Needed 900 times a year: the front wall of a removable test-tube rack that stands in a deck slot and is set down by feel. The slot is 58.6 mm wide, 8 mm long and 5 mm deep; from its floor upwards, the wall must hold a 4 mm floor plate at 11 mm and a 4 mm shelf at 36 mm, both with ears 7 mm wide at their corners, and carry a top plate at 80 mm. Neighbouring racks stand at 66 mm pitch, the wall bears about 5 N, and spills of dilute acid are normal.

The load is trifling, so the wall is shaped by how it seats and how it is joined. I laser-cut it from 4 mm polypropylene, which stands the acid and can be welded to the plates.

The foot is 58 mm wide, 0.3 mm less than the slot on each side. Its lower corners are cut at 30° from upright and take off 2 mm each, so a rack set down up to 2 mm off slides into place, as long as no other rack stands on that side.

The foot is 5.5 mm high in a slot 5 mm deep. So the wall stands on the slot's floor, and its shoulders stay 0.5 mm clear of the deck, where dirt could otherwise lift it.

Notches 7.2 mm deep and 4.2 mm high in both side edges take the ears and fix the plates' heights for welding. The upper edge is plain at 80 mm, and the top plate lies on it. The width of 65.7 mm leaves 0.3 mm to the next rack when both stand in the middle of their slots. Each can shift 0.3 mm to either side, so two racks can touch. Both stand loose and give way.

Beside another rack, the wall as drawn can't be set down by feel. If it comes down 2 mm off towards that rack, its square shoulder lands 1.7 mm deep on the neighbour, or 2 mm if the neighbour has shifted too, and it needs a nudge sideways. The lower corners of the shoulders must therefore be cut at 30° from upright as well, 2.5 mm in and 4.3 mm up. The cut ends at 9.8 mm, below the notch at 11 mm. The rack's back wall needs the same cut.

The model, in build123d:

```python
"""Rack front, drawn flat: y is the height above the slot's floor.

The heights in the constants count from the bench, 15 mm below that floor.
"""

import math
from build123d import *

BED_Z = 20
RACK_W = 65.7
RACK_T = 4
RACK_TOP_T = 6
RACK_LEVELS = (26, 51, 95)
HANDLE_TOP = 118
HANDLE_WINDOW, HANDLE_Z = (45, 9, 1.5), 107.5
EAR_W = 7
EAR_PLAY = 0.2
RACK_FEET, RACK_FOOT_Z, RACK_SHOULDER = (58, 40), 15, BED_Z + 0.5  # front and back foot differ, so that a rack seats one way only
RAMP_W = 2
RAMP_ANGLE = 30
RAMP_H = RAMP_W / math.tan(math.radians(RAMP_ANGLE))
CUT = Mode.SUBTRACT


def rack_wall(top, foot_w):
    """An end wall, from its tapered foot up to that height above the bench."""
    foot = [(foot_w / 2 - RAMP_W, 0), (foot_w / 2, RAMP_H), (foot_w / 2, RACK_SHOULDER - RACK_FOOT_Z)]
    with BuildSketch() as s:
        with Locations((0, RACK_SHOULDER - RACK_FOOT_Z)):
            Rectangle(RACK_W, top - RACK_SHOULDER, align=(Align.CENTER, Align.MIN))
        Polygon(*foot, *[(-x, z) for x, z in foot[::-1]], align=None)
        if top == HANDLE_TOP:
            fillet(s.vertices().group_by(Axis.Y)[-1], 1)
            with Locations((0, HANDLE_Z - RACK_FOOT_Z)):
                RectangleRounded(*HANDLE_WINDOW, mode=CUT)
        for z, t in zip(RACK_LEVELS, (RACK_T, RACK_T, RACK_TOP_T)):
            if z < top:
                with Locations(*[(k * RACK_W / 2, z - RACK_FOOT_Z) for k in (-1, 1)]):
                    Rectangle(2 * (EAR_W + EAR_PLAY), t + EAR_PLAY, align=(Align.CENTER, Align.MIN), mode=CUT)
    return s.sketch


sketch = rack_wall(RACK_LEVELS[2], RACK_FEET[0])
t = RACK_T

with BuildPart() as p:
    extrude(sketch, amount=t)

result = p.part
```
